- A sheet of a servo motor's rotor core, which carries the magnets' flux and passes their torque to the shaft.
- The core is three packs, each 50 mm long and taking a third of 42 N m. Speed up to 3,000 rpm.
- Shaft seat: 36.05 diameter, with a keyway 6 wide and 2 deep for each pack. The packs are pressed on and must grip at any tolerance.
- Eight magnets round each pack: inner radius 31.55, 38° of arc each, 45° apart. They are glued on and need locating while the glue sets.
- One magnet's middle lies in line with the keyway.
- All packs use the same sheet.
- 1.5 million a year.

Sheets 0.5 thick in M400-50A, punched in a progressive die, make 100 to a pack.

The outside is 63, which leaves 0.05 for glue under the magnets. Between magnets there is 7° of free arc, about 3.9 mm. A nib 3.6 wide and 1 high fills most of it and sets the spacing without a fixture.

The bore is 36 +0.025/-0.045, so on a 36.05 seat the interference is 0.025 to 0.095. A tab 5.9 wide and 1.7 high runs in the keyway to set the angle. If the press fit let go, it would carry 14 N m at about 17 mm, or 820 N: roughly 10 MPa over the pack's length.

Eight 7 mm holes take out weight and serve as pilots in the die. They lie behind the middles of the magnets, where the flux parts to either side, and leave the paths between poles whole.

CAD program (CadQuery, mm):

```python
"""Rotor lamination."""

import cadquery as cq

SHEET_T = 0.5
CORE_D = 63
CORE_BORE = 36
POLES = 8
NIB_W = 3.6
NIB_H = 1
LIGHTENING_PCD, LIGHTENING_D = 49, 7
TAB_W, TAB_DEPTH = 6, 2

core = (
    cq.Workplane("XY")
    .circle(CORE_D / 2)
    .circle(CORE_BORE / 2)
    .polarArray(LIGHTENING_PCD / 2, 0, 360, POLES)
    .circle(LIGHTENING_D / 2)
    .extrude(SHEET_T)
)

nibs = (
    cq.Workplane("XY")
    .polarArray(CORE_D / 2, 180 / POLES, 360, POLES)
    .rect(2 * NIB_H, NIB_W)
    .extrude(SHEET_T)
    .edges("|Z")
    .fillet(0.3)
)

tab = (
    cq.Workplane("XY")
    .center(0, CORE_BORE / 2)
    .rect(TAB_W - 0.1, 2 * TAB_DEPTH - 0.6)
    .extrude(SHEET_T)
    .edges("|Z")
    .fillet(0.3)
)

result = core.union(nibs).union(tab)
```
